A 3.4 kg battery pack must not shift in its sheet-metal box while the robot climbs stairs and drops off kerbs, yet it must lift out by hand. Pads under the lid already hold it down.

The box is 330 x 174 mm inside, with a flat floor; its centre is the datum. The pack is 280 x 130 x 56 mm with 8 mm corner radii, centred at x = 14. Its two plug poles leave the end at negative x, from 34 mm above the floor.

Keep free:
- a fuse holder, 24 x 60 mm, centred at (-145, -52);
- a 20 mm cable bush at (-140, 0);
- four M5 screw heads at (±120, ±80).

Expect jolts of 5 g and some damp. 60 a year.

Soft foam round the pack takes up its tolerances and damps jolts, and it needs no fasteners: it is glued to the floor. I cut it by laser from 20 mm sheet, so every feature goes straight through.

The outline is 326 x 170 mm, 2 mm clear of the walls. The pocket is 279 x 129 mm, 1 mm smaller than the pack each way, so the foam grips it without rattling. A 5 g jolt gives 3.4 x 49 = 167 N. 

At 20 mm the foam holds the lower third of the pack and stays below the poles, so the plugs remain within reach.

One corner is cut away for fuse, bush and leads. The foam left beside it, 49 x 20 mm, would have to back the pole end at 0.17 MPa. It can't: soft closed-cell EPDM gives a quarter of its thickness, here 9 mm of 37, at about 0.05 MPa, and the fuse is only 7 mm away. With foam alone, a 5 g jolt could drive the pack into the fuse holder. So the foam has a window of 25 x 40 mm centred at (-141, 40), 3 mm from the pocket, and in it goes a separate ABS block of that size, sawn from 20 mm sheet and bonded to the floor with epoxy. The bond carries 167 N on 1000 mm², a light 0.17 MPa. Even with the 3 mm of foam squashed flat, the pack moves only 2.5 mm. The block stands to one side, so the pack also turns: 167 N x 40 mm = 6.7 N m, or 36 N on the foam at each end of the pack, 186 mm apart. That squeezes the side foam by 1.3 mm and takes up its 2 mm to the wall, which brings the corner by the fuse about 3 mm nearer. In all that is 5.5 of the 7 mm; it still needs a drop test. Four notches clear the screw heads and leave 9.5 mm of foam beside the pocket.

CAD program (build123d, mm):

```python
"""Battery cradle."""

from functools import cache
from build123d import *

BOX_L = 330
BOX_W = 174
BOX_SCREWS = (120, 80)
BATTERY = (280, 130, 56)
BATTERY_X = 14
CRADLE_T = 20
CUT = Mode.SUBTRACT


def grid(xs, ys, zs):
    return [(x, y, z) for x in xs for y in ys for z in zs]


def both(size, about=0):
    return about - size, about + size


@cache
def make_battery_cradle():
    with BuildPart() as cradle:
        with BuildSketch():
            RectangleRounded(BOX_L - 4, BOX_W - 4, 4)
            with Locations((BATTERY_X, 0)):
                RectangleRounded(BATTERY[0] - 1, BATTERY[1] - 1, 7.5, mode=CUT)
            with Locations((-BOX_SCREWS[0], 15)):  # room for the leads and the main fuse
                RectangleRounded(60, 120, 4, align=Align.MAX, mode=CUT)
            with Locations((-141, 40)):  # window for the ABS block that keeps the battery off the main fuse
                Rectangle(25, 40, mode=CUT)
            with Locations(*grid(both(BOX_SCREWS[0]), both(BOX_SCREWS[1] + 5), [0])):
                RectangleRounded(14, 22, 4, mode=CUT)
        extrude(amount=CRADLE_T)
    return cradle.part


result = make_battery_cradle()
```
